- The fixed half of a small junction box on a cabinet roof, where a conveyor's signal cable plugs in.
- Datum: the middle of its underside.
- Below: a bracket with four M4 screw places at x = ±50, y = ±40. The cable comes up in the middle through a grommet for a 25 mm hole.
- A 16-pole socket with a 22 mm neck and a 44 x 30 mm flange looks out toward -x, 32 mm up.
- A removable lid, 136 x 116 mm with its top 59 mm up, forms the top and the two long sides. Its ends lie inside this part. At each end it has four M3 nuts, at y = ±47, 10.5 and 46.5 mm up.
- Load: plugging by hand.
- Indoors, dust and splashes; 300 a year.

With the lid forming three sides, the tray needs only a floor and two ends. That is one strip of 2 mm DC01, laser cut and bent twice, with no corners to weld. It measures 141 x 116 mm and 59 mm high.

The socket's flange needs 44 x 30 mm of flat sheet between the lid's screws, and the end gives it that. The neck goes through a 22.5 mm hole.

The lid's holes are 4 mm for M3 screws, because two bent pieces have to meet there. The floor has 4.5 mm holes for the M4 screws and a 25 mm hole for the grommet.

The tray is tumbled to take off the laser's burr, which would cut leads and fingers, and then powder coated.

The length leaves the lid room. The tray's ends stand 141 - 2 x 2 = 137 mm apart, which gives the 136 mm lid 0.5 mm at each end. A tray of 140 mm would have just the lid's length between its ends. The lid is coated too, and about 0.08 mm of powder on each of the four faces that meet would make it some 0.3 mm too tight, before any error of the bends. With 141 mm, 0.5 - 2 x 0.08 = 0.34 mm is left at each end for the bends.

The part in FreeCAD (millimetres):

```python
"""Box tray. The floor and the two ends."""

import FreeCAD as App
import Part
from FreeCAD import Vector

CLEAR = {2.5: 2.9, 3: 3.4, 4: 4.5, 5: 5.5, 6: 6.6, 8: 9, 10: 11, 12: 13.5}
SHEET = 2
BEND = 2
BOX = (141, 116, 59)  # the lid's 136, the sheet of both ends, and 0.5 of play at each
BOX_SCREWS = (100, 80)
BOX_END_SCREWS = (94, 36)
BUTTON_HOLE = 22.5
HARNESS_HOLE = 25


def corners(span):
    return [(a * span[0] / 2, b * span[1] / 2) for a in (-1, 1) for b in (-1, 1)]


def bore(places, d, deep):
    """Each place is a point on the sheet and the way into it."""
    return [Part.makeCylinder(d / 2, deep, at, way) for at, way in places]


def block(inset, radius):
    """A block as wide as the box, with its two bottom edges along Y rounded."""
    x = BOX[0] / 2 - inset
    solid = Part.makeBox(2 * x, BOX[1], BOX[2] - inset, Vector(-x, -BOX[1] / 2, inset))
    edges = [
        e for e in solid.Edges
        if abs(e.CenterOfMass.z - inset) < 0.001 and abs(abs(e.CenterOfMass.x) - x) < 0.001
    ]
    return solid.makeFillet(radius, edges)


def box_lid_screws():
    """In the four corners of each end."""
    return [
        (Vector(s * BOX[0] / 2, y, BOX[2] / 2 - 1 + z), Vector(-s, 0, 0))
        for s in (1, -1) for y, z in corners(BOX_END_SCREWS)
    ]


def box_socket():
    return Vector(-BOX[0] / 2, 0, 32), Vector(1, 0, 0)


down = Vector(0, 0, -1)
part = block(0, BEND + SHEET).cut(block(SHEET, BEND))

holes = bore([(Vector(x, y, SHEET), down) for x, y in corners(BOX_SCREWS)], CLEAR[4], SHEET)
holes += bore([(Vector(0, 0, SHEET), down)], HARNESS_HOLE, SHEET)
holes += bore(box_lid_screws(), CLEAR[3] + 0.6, SHEET)
holes += bore([box_socket()], BUTTON_HOLE, SHEET)

result = part.cut(holes).removeSplitter()
Part.show(result)
```
